- Shows one decimal digit in a pipette's volume counter. Two are stacked, for units and tens, so 10,000 are needed a year.
- Datum: the wheel's lower face. Wheels follow each other every 6.9 mm.
- It turns freely on the volume screw, 8 mm across with two flats, which turns and slides inside it.
- Pinions on an axis 8.4 mm from the screw's: module 0.6, 20 degrees, eight teeth, 5.9 mm over the tips, on a 1.5 mm pin that passes every wheel.
- The pinion below has all its teeth from z = -1 to z = 1. Each quarter turn of it must move this wheel by one digit.
- On the units wheel, a pinion above has every second tooth from z = 4.7 and all eight from z = 5.9 to 7.9. Once a turn the wheel must move it a quarter turn, and otherwise hold it still.
- Runs without lubricant and is autoclaved at 121 °C.

A quarter turn of an eight-tooth pinion passes two teeth. For that to be a tenth of a turn, the wheel needs 20 teeth, and at module 0.6 the two then mesh at the given 8.4 mm. This gear is 1.3 mm high, which leaves 0.3 mm between the pinion's end and the drum above.

The drum is 14.8 mm across and passes the pinion's pin with 0.25 mm to spare. Ten ticks mark the digits, whose figures must still be printed.

On top are a 12.8 mm disc with one notch and, at the notch, two teeth. The disc blocks the next pinion; once a turn the teeth move it on. The tens wheel has nothing to drive, so there they idle, but one mould serves both places.

The bore is round, 8.16 mm at its narrowest, so the screw does not drag the digit along by its flats. PVDF is moulded for its low dry friction and because it withstands 121 °C. The mould parts between gear and drum.

The part in build123d (millimetres):

```python
"""Digit wheel."""

from math import acos, cos, pi, radians, sin, tan
from build123d import *

DRAFT = 0.6
SPINDLE_D = 8
MODULE = 0.6
WHEEL_TEETH = 20
BACKLASH = 0.08
DRUM_D = 14.8
DISC_D = 12.8
HUB_D = 10.5
WHEEL_PITCH = 6.9
DRUM_TOP = 4.6
DISC_T = 1.1
GEAR_T = 1.3
END_PLAY = 0.1


def turned(*points):
    """A round solid from its half section, as (diameter, height)."""
    with BuildPart() as solid:
        with BuildSketch(Plane.XZ):
            Polygon(*[(d / 2, z) for d, z in points], align=None)
        revolve(axis=Axis.Z)
    return solid.part


def peg(d, z0, z1, taper=0):
    """A round of diameter d at z0, which narrows toward z1 by its taper."""
    return turned((0, z0), (d, z0), (d - 2 * abs(z1 - z0) * tan(radians(taper)), z1), (0, z1))


def prism(outline, z0, z1, taper=DRAFT):
    """The outline at z0, which narrows toward z1 by its taper."""
    with BuildPart() as solid:
        extrude(outline.face().moved(Pos(0, 0, z0)), z1 - z0, dir=(0, 0, 1))
        if taper:
            draft(solid.faces().sort_by(Axis.Z)[1:-1], Plane((0, 0, z0), z_dir=(0, 0, z1 - z0)), taper)
    return solid.part


def teeth(count, tip_d, hub_d, angles):
    """A hub with involute teeth of a wheel of that count, at the given angles."""
    pitch_r, pressure = MODULE * count / 2, radians(20)
    base_r = pitch_r * cos(pressure)
    involute = lambda r: tan(acos(base_r / r)) - acos(base_r / r)
    half = lambda r: (pi * MODULE / 2 - BACKLASH) / 2 / pitch_r + involute(pitch_r) - involute(max(r, base_r))
    upper = [(r * cos(half(r)), r * sin(half(r))) for r in (hub_d / 2 - 0.2, base_r, (base_r + tip_d / 2) / 2, tip_d / 2)]
    lower = [(x, -y) for x, y in upper]
    with BuildSketch() as tooth:
        with BuildLine():
            Polyline(upper[1], upper[0], lower[0], lower[1])
            ThreePointArc(*lower[1:])
            Line(lower[3], upper[3])
            ThreePointArc(*upper[1:])
        make_face()
    with BuildSketch() as wheel:
        Circle(hub_d / 2)
        with Locations(*[Rot(0, 0, a) for a in angles]):
            add(tooth.sketch)
    return wheel.sketch


def counter_wheel(drum_at):
    """Drum, locking disc with one notch, and the two teeth that carry."""
    step = 360 / WHEEL_TEETH
    with BuildPart() as wheel:
        add(peg(DRUM_D, drum_at, DRUM_TOP, DRAFT))
        with BuildSketch(Plane.XY.offset(DRUM_TOP)):
            Circle(DISC_D / 2)
            Polygon((0, 0), *[Vector(DISC_D, 0).rotate(Axis.Z, k * step) for k in (0.5, 1.5)], align=None, mode=Mode.SUBTRACT)
        extrude(amount=DISC_T)
        add(prism(teeth(WHEEL_TEETH, DISC_D, HUB_D, (0.5 * step, 1.5 * step)), DRUM_TOP, WHEEL_PITCH - END_PLAY, 0))
    return wheel.part


with BuildPart() as wheel:
    add(counter_wheel(GEAR_T))
    with Locations((0, 0, DRUM_TOP)), PolarLocations(DRUM_D / 2, WHEEL_TEETH // 2):  # a tick at each digit
        Box(0.5, 0.4, 2.4, mode=Mode.SUBTRACT)
    add(prism(teeth(WHEEL_TEETH, DISC_D, HUB_D, [(k + 0.5) * 360 / WHEEL_TEETH for k in range(WHEEL_TEETH)]), 0, GEAR_T, 0))
    add(peg(SPINDLE_D + 0.3, 0, WHEEL_PITCH, DRAFT), mode=Mode.SUBTRACT)

result = wheel.part
```
